We need the piece that closes the rear of a robot head's frame and carries the rear shell. Heights are from the head's underside, x from the middle, depths rearward from the frame's rear ends.

- Frame: M3 threads at x ±42.8, height 62, and x ±50.2, height 142. Two 3 mm pins stand out 6 mm at x ±46.5, height 102.
- Rear shell: four round sockets, 9.5 mm across and 6 mm deep, open toward the frame at x ±33. Their floors lie 27 mm deep at height 146 and 15 mm deep at height 70. M3 screws come through the floors. Leave 1 mm at each floor for a fitting shim.
- A 38 mm air duct passes rearward at height 152 and must not be touched.
- Warm air must escape rearward around height 97.

Someone may push the shell from behind with 100 N, all of it on one socket. The parts differ in thermal expansion. Ten a year, indoors.

The plate ties the frame's two ends together and reaches back to four sockets at two depths. At ten a year I print it in ASA, flat, with the posts upward, so it needs no tool and no support.

It is 7 mm thick. The upper post stands 17.7 mm from the nearest frame screw. If only a strip as wide as the post's 16 mm foot carries the 100 N, the stress is 100 × 17.7 / (16 × 7² / 6) = 13.5 MPa, about a third of what ASA bears.

The spigots are 9 mm across, 0.25 mm clear all round, with tapered tips that find the sockets. Each holds an M3 insert. The upper two stand on conical posts; the lower two rise straight from the plate.

One frame pin enters a round hole, the other a slot, so expansion cannot jam them. The duct has a 40 mm hole, 1 mm clear all round. A 58 × 38 mm window lets the warm air out.

The part in build123d (millimetres):

```python
"""Back plate. z is the height; y runs rearward from the neck's axis, so the frame's rear ends, where the brief's depths start, lie at y = 43."""

import math
from build123d import *

TEMPLE = (75.5, -32.5, 164)
SIDE_TAPER, SIDE_LEAN = 8, 5.3  # the ear panel closes in toward the back and toward the neck
PLAY = 0.3  # between printed faces that slide together
LEAD_IN = 0.4
SHELL_SCREW_X, SHELL_SCREWS = 33, ((70, 146), (58, 70))  # y and z
SHELL_BOSS_D = 14
SPIGOT_D = 9
SPIGOT_L = 7
SHIM = (7, 3.2, 1)  # on each spigot; its thickness is picked at a trial fit, so that the seam between face shell and rear shell closes to 0.4 mm
OUTLET_Z = 97
DOWEL, DOWEL_PLAY = (3, 12), 0.1  # diameter and length
DOWEL_SLOT, DOWEL_SLOT_DEEP = 1, 12  # milled; deeper in, a slot is left wide and doesn't bear
CLEAR_M3 = 3.4
INSERT_M3 = (3, 6)
INSERT_WALL, INSERT_SPARE = 0.5, 2
GRIP = 7  # the plate's thickness, under the heads of the frame screws
FRAME_INSET = 9
WINDOW_CORNER = 8
BULKHEAD_BACK = -41
SIDE_END, SIDE_TOP = 43, 152
BACK_PLATE_LOW, BACK_PLATE_TOP, BACK_PLATE_TOP_W, BACK_PLATE_LIP, BACK_WINDOW = 52, 180, 64, 1.5, (58, 38)
BACK_SCREW_ZS = (62, 142)
BACK_DOWEL_Z = 102
BACK_BOSS_INSET = 13
BACK_BOSS_L = 8
TRAY_T = 8
PCB_T = 1.6
CARRIER_Z = 138
CARRIER_LIFT = 6
MODULE_Y = 14
MODULE_LIFT = 5
MODULE_T = 1.2
MODULE_CHIP = 1.5
SINK_H = 17
FAN_T = 10
DUCT_D = 38
DUCT_GAP = 1
UP, DOWN = (Align.CENTER, Align.CENTER, Align.MIN), (Align.CENTER, Align.CENTER, Align.MAX)
SIDES = (-1, 1)
X = Vector(1, 0, 0)
Y = Vector(0, 1, 0)


def on(plane, y, z):
    """The point of a facet at this depth and height."""
    return Vector(plane.z_dir.dot(plane.origin - Vector(0, y, z)) / plane.z_dir.X, y, z)


def across(y):
    """The plane at depth y, facing forward, with the head's x and z as its axes."""
    return Plane.XZ.offset(-y)


def facing(point, way):
    return Plane(origin=point, x_dir=X * (-1 if way.Y > 0 else 1), z_dir=way).location


def lifted(places, by):
    return [place * Pos(0, 0, by) for place in places]


SIDE = Plane(origin=TEMPLE, z_dir=(1, math.tan(math.radians(SIDE_TAPER)), -math.tan(math.radians(SIDE_LEAN))))
SHELL_SEATS = [facing((s * SHELL_SCREW_X, y, z), Y) for y, z in SHELL_SCREWS for s in SIDES]
SPIGOTS = lifted(SHELL_SEATS, -SHIM[2])
side_ends = lambda z: [facing((s * on(SIDE.offset(-BACK_BOSS_INSET), SIDE_END - BACK_BOSS_L / 2, z).X, SIDE_END, z), Y) for s in SIDES]
BACK_SEATS, BACK_DOWELS = [seat for z in BACK_SCREW_ZS for seat in side_ends(z)], side_ends(BACK_DOWEL_Z)
TRAY = facing((0, BULKHEAD_BACK, CARRIER_Z), Y)
CARRIER = TRAY * Pos(0, 0, TRAY_T + CARRIER_LIFT)
MODULE = CARRIER * Pos(0, MODULE_Y, PCB_T + MODULE_LIFT)
SINK = MODULE * Pos(0, 0, MODULE_T + MODULE_CHIP)
FAN = SINK * Pos(0, 0, SINK_H)
DUCT = FAN * Pos(0, 0, FAN_T)


def bore(d, deep, lead_in=LEAD_IN):
    """A flat-bottomed hole below z = 0, with a chamfer at its mouth."""
    with BuildPart() as hole:
        Cylinder(d / 2, deep, align=DOWN)
        Cone(d / 2, d / 2 + lead_in, lead_in, align=DOWN)
    return hole.part


def insert_hole(size):
    return bore(size[0] + 2 * INSERT_WALL, size[1] + INSERT_SPARE)


def locating_holes(places, deep, pin=DOWEL, lead_in=LEAD_IN):
    """A drilled hole and a milled slot that slide over a pair of pins, however their distance grows with warmth."""
    hole, slot = places
    wide = pin[0] + DOWEL_PLAY
    with BuildPart() as holes:
        with Locations(hole * Rot(180, 0, 0)):
            add(bore(wide, deep, lead_in))
        with BuildSketch(slot):
            SlotCenterToCenter(DOWEL_SLOT, wide + 2 * lead_in)
        extrude(amount=lead_in, taper=45)
        with BuildSketch(slot):
            SlotCenterToCenter(DOWEL_SLOT, wide)
        extrude(amount=deep)
        if deep > DOWEL_SLOT_DEEP:
            with BuildSketch(slot * Pos(0, 0, DOWEL_SLOT_DEEP)):
                SlotCenterToCenter(DOWEL_SLOT, wide + 2 * PLAY)
            extrude(amount=deep - DOWEL_SLOT_DEEP)
    return holes.part


edge = [(on(SIDE.offset(-FRAME_INSET), SIDE_END, z).X + BACK_PLATE_LIP, z) for z in (BACK_PLATE_LOW, SIDE_TOP)] + [(BACK_PLATE_TOP_W / 2, BACK_PLATE_TOP)]
with BuildPart() as plate:
    with BuildSketch(across(SIDE_END)):
        outline = Polygon(*edge, *[(-x, z) for x, z in reversed(edge)], align=None)
        fillet(outline.vertices(), WINDOW_CORNER / 2)
        with Locations((0, OUTLET_Z)):
            RectangleRounded(*BACK_WINDOW, WINDOW_CORNER, mode=Mode.SUBTRACT)
    extrude(amount=-GRIP)
    with Locations(*lifted(SPIGOTS[:2], -SPIGOT_L)):  # posts reach out to the back of the skull
        Cone(SHELL_BOSS_D / 2 + 1, SPIGOT_D / 2 + 1, SHELL_SCREWS[0][0] - SHELL_SCREWS[1][0], align=DOWN)
    with Locations(*SPIGOTS):
        Cone(SPIGOT_D / 2, SPIGOT_D / 2 - 2 * LEAD_IN, 2 * LEAD_IN, align=DOWN)
        with Locations((0, 0, -2 * LEAD_IN)):
            Cylinder(SPIGOT_D / 2, SPIGOT_L, align=DOWN)
        add(insert_hole(INSERT_M3), mode=Mode.SUBTRACT)
    with Locations(facing((0, SIDE_END, DUCT.position.Z), -Y)):  # the duct passes freely, so that it can't lever the heat sink
        add(bore(DUCT_D + 2 * DUCT_GAP, GRIP, 1), mode=Mode.SUBTRACT)
    with Locations(*BACK_SEATS):
        Cylinder(CLEAR_M3 / 2, GRIP, align=UP, mode=Mode.SUBTRACT)
    add(locating_holes(BACK_DOWELS, GRIP), mode=Mode.SUBTRACT)

result = plate.part
```
